Seal the service opening in the belly of an outdoor rover against mud and hosing, to IP65. The opening is 880 x 140 mm with 10 mm corners. Its flat steel cover is 930 x 190 mm with 35 mm corners, on the same centre.

Fourteen M4 screws hold the cover: at ±86, ±258 and ±430 mm along it, 85 mm to either side of the middle, and one at each end, 455 mm out. Each passes through a steel washer 10 mm across and 1 mm thick, which sets the gap between cover and floor. Their tapped holes go right through the floor into the hull, where no gasket can stop water creeping along the threads; a sealing threadlocker, put on afresh at each fitting, closes them. The washers must not drop out while somebody lies underneath and fits the cover. It is opened whenever the chains are adjusted. We build 40 rovers a year.

The screws are up to 172 mm apart and the cover is thin sheet, so the seal has to be soft; solid rubber would bow the cover between them. I choose closed-cell EPDM foam, which stands weather and doesn't soak up water.

It is 1.5 mm thick when free. The washers hold the gap at 1 mm, so it is squeezed by a third however hard the screws are turned.

The ring fills the whole overlap, 25 mm wide. At each screw there is still 10.2 mm of foam between the hole and the opening, and 5.2 mm outside it. The holes are 9.6 mm, 0.4 mm smaller than the washers, so the foam grips them and they stay put overhead.

It is laser cut in one piece from sheet, with no joint to leak. At 40 a year a cutting die isn't needed.

CAD program (FreeCAD, mm):

```python
"""Belly gasket."""

import FreeCAD as App
import Part
from FreeCAD import Vector

FOAM = 1.5
STOP_HOLE = 9.6
BELLY_X, BELLY_Y, BELLY_R, BELLY_LAP, BELLY_EDGE, BELLY_PITCH = 465, 95, 35, 25, 10, 172  # the way to the chain adjusters and inner bearings
BELLY_HOLES = [*[((k + 0.5) * BELLY_PITCH, side * (BELLY_Y - BELLY_EDGE)) for side in (1, -1) for k in range(-3, 3)], (BELLY_X - BELLY_EDGE, 0), (BELLY_EDGE - BELLY_X, 0)]


def cylinders(spots, d):
    return [Part.makeCylinder(d / 2, FOAM, Vector(x, y, 0)) for x, y in spots]


def belly_plate(inset=0):
    x, y = BELLY_X - inset, BELLY_Y - inset
    plate = Part.makeBox(2 * x, 2 * y, FOAM, Vector(-x, -y, 0))
    corners = [e for e in plate.Edges if e.BoundBox.ZLength > FOAM / 2]
    return plate.makeFillet(BELLY_R - inset, corners)


gasket = belly_plate().cut(belly_plate(BELLY_LAP))
gasket = gasket.cut(cylinders(BELLY_HOLES, STOP_HOLE))

result = gasket
Part.show(result)
```
